When power fails, a pin must catch the motor shaft of a wrist joint. Design the wheel it catches.

The wheel sits loose on a 25 mm journal, nipped between two bronze rings of 35 mm outside diameter. They let it slip at 0.45 N m at most, so that a running motor isn't stopped dead.

The pin is 3 mm thick and runs parallel to the shaft, 25.5 mm from its axis. It shoots up past the wheel's lower face and ends 2.3 mm above it. Pulled in, it stays 0.7 mm below that face. The joint's gear is 100 to 1, and the joint may sink by no more than 0.6 degrees before the pin holds. The motor may be turning at 3,000 rpm.

Free room round the axis is 57 mm across, between three posts. The place is dry, with a trace of bronze dust. Yearly need: 60.

A flat star is enough, so it is laser-cut from C45 sheet, which stands up to the pin's knocks on a resting motor.

Thickness follows from the pin: it ends 2.3 mm above the lower face, so 2 mm of steel is caught over its full depth. The bore is 25.3 mm, free to slip on the journal. The body is 40 mm across and backs the 35 mm linings completely.

Six arms of 5 mm reach out to a radius of 27.3 mm, just past the pin's outer side at 27. A pin that fires under an arm must first clear it and then cross the next gap: 18 + 42 = 60 degrees at the motor, or 0.6 at the joint. Five arms would give 72 degrees and miss the limit. More arms would narrow the gap that the pin must hit at speed.

At slip the pin pushes with 0.45 / 0.0255 = 18 N. On an arm 5.5 mm out from the body that bends it with about 12 MPa.

A catch at full speed is far harder, because the pin must stop the star itself and the linings can't soften that. The star weighs 15 g and holds 0.26 J at 3,000 rpm. An arm of C45 with a yield point of 340 MPa gives way at 340 x 2 x 5² / 4 / 5.5 = 770 N, so one such blow can bend it by up to 260 / 770 = 0.34 mm. The bends add up, and the pin takes the same blow. Star and pin must therefore be tried together at 3,000 rpm before they go into use. After a power failure at speed the star is looked at, and changed if an arm is bent.

The model, in CadQuery:

```python
"""Small brake star. The shaft's axis is z, and the star's lower face lies at z = 26."""

import cadquery as cq

BEARINGS = {"6805": (25, 28.8, 37, 7)}  # bore, race, outside, width
bearing = "6805"
star_z, star_t = 26, 2
root, tip = 20, 27.3
star_arms = 6
play = 0.3

star = (
    cq.Workplane("XY", origin=(0, 0, star_z))
    .circle(root)
    .circle((BEARINGS[bearing][0] + play) / 2)
    .extrude(star_t)
)
arm = (
    cq.Workplane("XY", origin=((tip + root) / 2 - 2, 0, star_z))
    .rect(tip - root + 4, 5)
    .extrude(star_t)
    .edges("|Z")
    .fillet(1.5)
)
for k in range(star_arms):
    star = star.union(arm.rotate((0, 0, 0), (0, 0, 1), k * 360 / star_arms))

result = star
```
